When a levitated pump loses its magnets, two 20 × 32 × 7 mm ball bearings catch the shaft's lower end with 0.12 mm of radial play; this part holds them under a column and carries an axial magnet that pulls with up to 300 N. From the column's lower face, which has an 88 mm bore and four M4 holes on a 96 mm circle, the bearings lie 4 to 18 mm down, and the magnet, 86 mm across with a 28 mm bore and four M4 screws on a 78 mm circle, starts at 18 mm; stator cores start 5 mm up, and their 2 mm aligning rod, 42 mm from the axis, ends 1 mm up. Round it is a 104 mm bore, the shaft is 24 mm thick above the bearings, the stators' leads must leave sideways opposite the rod, together with the magnet's own, which rise from its top face on that side, 24.5 mm from the axis, and 400 are needed a year.

The bearings must share the column's centre, or their 0.12 mm of play is used up on one side. A lip of 87.95 mm enters the column's bore with 0.025 mm of play a side. It ends 1.2 mm short of the cores, so the housing seats on the column, not on them.

The 32 mm seat is 14 mm deep, exactly two bearings. Above them a 28 mm hole leaves a 2 mm ledge and passes the 24 mm shaft; below, the magnet's face closes them in.

The leads leave through a gate 38 mm wide, starting 20 mm from the axis, which keeps 4 mm of wall beside the bearings. A small blind hole in the lip takes the aligning rod and so points the gate the right way.

The magnet loads each screw with 300/4 = 75 N, little for threads in 6061; landings are to be tested. The housing is turned, drilled, and the gate milled.

CAD program (build123d, mm):

```python
"""Bearing housing; z = 0 is its underside, where the magnet sits, 18 mm below the column's lower face."""

from types import SimpleNamespace as Sizes
from build123d import *

HOUSING_SCREWS = Sizes(m=4, r=48, n=4, start=45)
YOKE_SCREWS = Sizes(m=4, r=39, n=4, start=45)
CLEAR = {3: 3.7, 4: 4.5, 5: 5.5, 6: 6.6, 8: 9, 10: 11}
PITCH = {3: 0.5, 4: 0.7, 5: 0.8, 6: 1, 8: 1.25, 10: 1.5, 12: 1.75}
TAPPED = {3: 8, 4: 11, 5: 12, 6: 12, 8: 22, 12: 21}
SLIP = 0.025  # play a side of a centring spigot
COLUMN_R = 52
CORE_R = 44
HOLDER_R = 40
KEY_HOLE = 2.1
KEY_R = 42
KEY_SINK = 4
LOW_BEARING = Sizes(bore=10, r=16, h=7)
HOUSING_H, HOUSING_LIP, GATE_W, GATE_FROM, GATE_CORNER = 18, 3.8, 38, 20, 7
YOKE_BORE_R = 14
HOUSING = [(LOW_BEARING.r, 0, 0.3), (COLUMN_R - 0.5, 0, 0.5), (COLUMN_R - 0.5, HOUSING_H), (CORE_R - SLIP, HOUSING_H),
           (CORE_R - SLIP, HOUSING_H + HOUSING_LIP, 0.5), (HOLDER_R, HOUSING_H + HOUSING_LIP), (HOLDER_R, HOUSING_H),
           (YOKE_BORE_R, HOUSING_H), (YOKE_BORE_R, 2 * LOW_BEARING.h), (LOW_BEARING.r, 2 * LOW_BEARING.h)]


def corners(profile):
    """A half section's points, with its chamfers cut."""
    points = []
    for before, (r, z, *edge), after in zip(profile[-1:] + profile, profile, profile[1:] + profile[:1]):
        here = Vector(r, z)
        points += [here + (Vector(p[:2]) - here).normalized() * edge[0] for p in (before, after)] if any(edge) else [here]
    return [(p.X, p.Y) for p in points]


def section(profile, *grooves):
    with BuildSketch(Plane.XZ) as half:
        Polygon(*corners(profile), align=None)
        for groove in grooves:
            with Locations((groove.r, groove.z0)):
                Rectangle(5, groove.z1 - groove.z0, align=Align.MIN, mode=Mode.SUBTRACT)
    return half.sketch


def circle(screws, z=0):
    return [Rot(0, 0, screws.start + k * 360 / screws.n) * Pos(screws.r, 0, z) for k in range(screws.n)]


def under(screws, z=0):
    return [place * FLIP for place in circle(screws, z)]


def clear_holes(screws):
    with Locations(*circle(screws)):
        Hole(CLEAR[screws.m] / 2)


def tapped_holes(m, places, depth=None):
    depth = depth or TAPPED[m]
    with Locations(*places):
        CounterBoreHole((m - PITCH[m]) / 2, m / 2, depth, depth + 3 * PITCH[m])


def key_hole(z=0, depth=None):
    with Locations((-KEY_R, 0, z)):
        Hole(KEY_HOLE / 2, depth)


FLIP = Rot(180, 0, 0)


def make_bolted(profile, screws):
    with BuildPart() as part:
        revolve(section(profile))
        clear_holes(screws)
    return part.part


with BuildPart() as part:
    add(make_bolted(HOUSING, HOUSING_SCREWS))
    tapped_holes(YOKE_SCREWS.m, under(YOKE_SCREWS))
    key_hole(HOUSING_H + HOUSING_LIP, KEY_SINK + 0.5)
    with BuildSketch():  # the leads leave through this gate
        with Locations((GATE_FROM, 0)):
            RectangleRounded(COLUMN_R, GATE_W, GATE_CORNER, align=(Align.MIN, Align.CENTER))
    extrude(amount=HOUSING_H + HOUSING_LIP, mode=Mode.SUBTRACT)

result = part.part
```
